- Rear link of a four-pivot prosthetic knee. It also carries the straight stop and an adjustable swing drag.
- Datum: shin tube axis, x rearward; z 0 at the upper front pivot; mm, knee straight.
- Upper pivot (22, -8): 8 axle, fixed in the link. Lower pivot (15, -74): 10 axle, standing still, inside two slit bronze bushes 12 outside.
- It moves in slots 22.2 wide, with a 1 mm PTFE washer on each side at both pivots.
- Stop: the head's tail, rear face at x 12, presses rearward at z -28 with 1.08 kN on a 16 bumper, 6 long, which has a 2 mm steel plate behind it to spread the adjusting screw's push. The stop must be adjustable.
- At 145° of flexion the head lands on the link's back, at 60 N m.
- A spring rod pushes up at (-3, -82) with up to 166 N.
- Standing puts 0.6 kN on the lower pivot.
- Drag: about 0.5 N m at the lower pivot, set from behind, following wear.
- 400 a year.

One piece has to carry the wearer and also squeeze a bearing, and these two must not disturb each other. I mill it from 7075-T6, 21 mm wide, with the washers sunk 0.5 mm into its faces.

The lower eye is split in function. Its stiff front hooks round two thirds of the bushes and takes the weight. Behind, a 3.5 mm slot and a 1 mm slit free the last third as a jaw, which hangs on a 2.2 mm leaf. So the two M4 screws press the bushes and don't waste their force on bending the eye. Their pockets have room for disc springs, which follow the wear. I estimate 0.5 N m of drag, still to be tested.

A 15.5 mm seat at z -28 grips the bumper, at 5.7 MPa, and an M10 hole from behind takes its adjusting screw. A rounded toe of 4 mm radius meets the spring rod. The back is shaped to meet the folded head over a broad flat.

The model, in CadQuery:

```python
"""Rear link. The thrust washers sit in its faces and go in with it. The stiff front of the lower eye hooks two thirds round the bushes and
carries the wearer; the rest is the swing brake's jaw, which gives on its leaf and follows their wear."""

import math
import cadquery as cq

KNEE_FLEXION = 145
CLEARANCE = {4: 4.5, 5: 5.5, 6: 6.6, 10: 11}  # holes for metric screws
LEAD_IN = 0.4
UPPER_FRONT, UPPER_REAR, LOWER_REAR, LOWER_FRONT = (1, 0), (22, -8), (15, -74), (-21, -72)
LINK_W = 21
WASHER_T = 1
WASHER_SUNK = 0.5
WASHER_D, SMALL_WASHER_D, WASHER_PRESS = 18, 16, 0.15
WASHER_Y = LINK_W / 2 - WASHER_SUNK
UPPER_AXLE_D = 8
BUSH_D = 12
HEAD_SLOT_X = 12
STOP_Z = -28
STOP_D = 15.5
STOP_FLOOR = 20.5
ANVIL_Z, ANVIL_R = (5, 16), 4  # the stretch of the slot's floor that lands on the link's back at full flexion
BRAKE_Z, BRAKE_Y, BRAKE_SEAT, BRAKE_POCKET, BRAKE_SLIT, BRAKE_SLIT_X = -85, 4.7, 20, 8.3, 1, 17  # swing brake
RELIEF_X, RELIEF_W, RELIEF_Z, LEAF_T = 20, 3.5, (-72.3, -59), 2.2  # a slot leaves the brake's jaw hanging on a leaf
LINK_EYE_R, LUG_FRONT, LUG_END = 9, 9.5, -90.5
LUG_BACK = RELIEF_X + RELIEF_W + LEAF_T
TOE_NOSE = (-3, -78, 4)  # bears on the spring rod
LINK_OUTLINE = [(*UPPER_REAR, LINK_EYE_R), (-6, -37, -20), (-4, -58, -12), TOE_NOSE, (6, -83.5, -3.4), (LUG_FRONT + 1, LUG_END + 1, 1),
                (LUG_BACK - 1, LUG_END + 1, 1), (LUG_BACK + 20, -57, -20)]  # the anvil closes it
SIDES = (1, -1)


def sin(degrees):
    return math.sin(math.radians(degrees))


def cos(degrees):
    return math.cos(math.radians(degrees))


def belt(circles, plane="XZ"):
    """The outline that runs round the circles on their common tangents."""
    circles = [(cq.Vector(x, y), r) for x, y, r in circles]
    pairs = list(zip(circles, circles[1:] + circles[:1]))
    normals = [math.atan2((b - a).y, (b - a).x) - math.acos((r - s) / (b - a).Length) for (a, r), (b, s) in pairs]

    def at(centre, r, angle):
        return (centre.x + r * math.cos(angle), centre.y + r * math.sin(angle))

    outline = cq.Workplane(plane).moveTo(*at(*circles[0], normals[0]))
    for (_, (b, s)), here, then in zip(pairs, normals, normals[1:] + normals[:1]):
        sweep = math.copysign((math.copysign(1, s) * (then - here)) % math.tau, s)
        outline = outline.lineTo(*at(b, s, here)).threePointArc(at(b, s, here + sweep / 2), at(b, s, then))
    return outline.close()


def hole(at, *steps):
    """The room of a stepped hole that starts at a point and runs along x: (diameter, depth) for each step."""
    points, start = [(0, 0)], 0
    for d, depth in steps:
        points += [(start, d / 2), (depth, d / 2)]
        start = depth
    return cq.Workplane("XY", origin=at).polyline(points + [(start, 0)]).close().revolve(360, (0, 0), (1, 0))


def cross_bore(pivot, d, width):
    """A bore along y through a piece of that width, with a lead-in at both mouths."""
    r, h = d / 2, width / 2
    section = [(0, -h), (r + LEAD_IN, -h), (r, LEAD_IN - h), (r, h - LEAD_IN), (r + LEAD_IN, h), (0, h)]
    return cq.Workplane("XY", origin=(pivot[0], 0, pivot[1])).polyline(section).close().revolve(360, (0, 0), (0, 1))


def bar_swing(flexion):
    """How far the side bars have leaned back when the knee is bent so far."""
    a, b, c, d = (complex(*p) for p in (UPPER_FRONT, UPPER_REAR, LOWER_REAR, LOWER_FRONT))
    centre = c - (b - a) * complex(cos(flexion), -sin(flexion)) - d
    opening = math.acos((abs(a - d) ** 2 + abs(centre) ** 2 - abs(b - c) ** 2) / (2 * abs(a - d) * abs(centre)))
    return math.degrees(math.atan2((a - d).imag, (a - d).real) - math.atan2(centre.imag, centre.real) - opening)


def link_outline():
    """The anvil on its back lies where the floor of the head's slot comes to at full flexion: the stop for kneeling, 47 MPa at 60 N m."""
    a, b, c, d = (complex(*p) for p in (UPPER_FRONT, UPPER_REAR, LOWER_REAR, LOWER_FRONT))
    head, bars = (complex(cos(angle), -sin(angle)) for angle in (KNEE_FLEXION, bar_swing(KNEE_FLEXION)))
    link = (d + (a - d) * bars + (b - a) * head - c) / (b - c)
    anvil = [b + (complex(HEAD_SLOT_X + ANVIL_R, z) - b) * head / link for z in ANVIL_Z[::-1]]
    return LINK_OUTLINE + [(p.real, p.imag, ANVIL_R) for p in anvil]


LINK_EYES = [(UPPER_REAR, UPPER_AXLE_D, SMALL_WASHER_D - WASHER_PRESS), (LOWER_REAR, BUSH_D, WASHER_D - WASHER_PRESS)]  # pivot, bore, washers' seats


def brake_relief():
    return (
        cq.Workplane("XZ")
        .center(RELIEF_X + RELIEF_W / 2, sum(RELIEF_Z) / 2)
        .slot2D(RELIEF_Z[1] - RELIEF_Z[0] + RELIEF_W, RELIEF_W, 90)
        .extrude(LINK_W, both=True)
    )


link = belt(link_outline()).extrude(LINK_W / 2, both=True)
for (x, z), bore, seat in LINK_EYES:
    for side in SIDES:
        link = link.cut(cq.Workplane("XZ", origin=(x, side * WASHER_Y, z)).circle(seat / 2).extrude(-side * WASHER_T))
    link = link.cut(cross_bore((x, z), bore, 2 * WASHER_Y))
link = link.cut(hole((UPPER_REAR[0], 0, UPPER_REAR[1]), (5, 15)))
link = link.cut(hole((0, 0, STOP_Z), (STOP_D, STOP_FLOOR), (10, 45)))
for side in SIDES:
    link = link.cut(hole((LUG_FRONT - 2, side * BRAKE_Y, BRAKE_Z), (4, BRAKE_SLIT_X - LUG_FRONT + 2),
                         (CLEARANCE[4], BRAKE_SEAT - LUG_FRONT + 2), (BRAKE_POCKET, 25)))
slit = cq.Workplane("XY", origin=(BRAKE_SLIT_X, 0, -95)).box(BRAKE_SLIT, 30, LOWER_REAR[1] + 95, centered=(True, True, False))
link = link.cut(slit).cut(brake_relief())

result = link
```
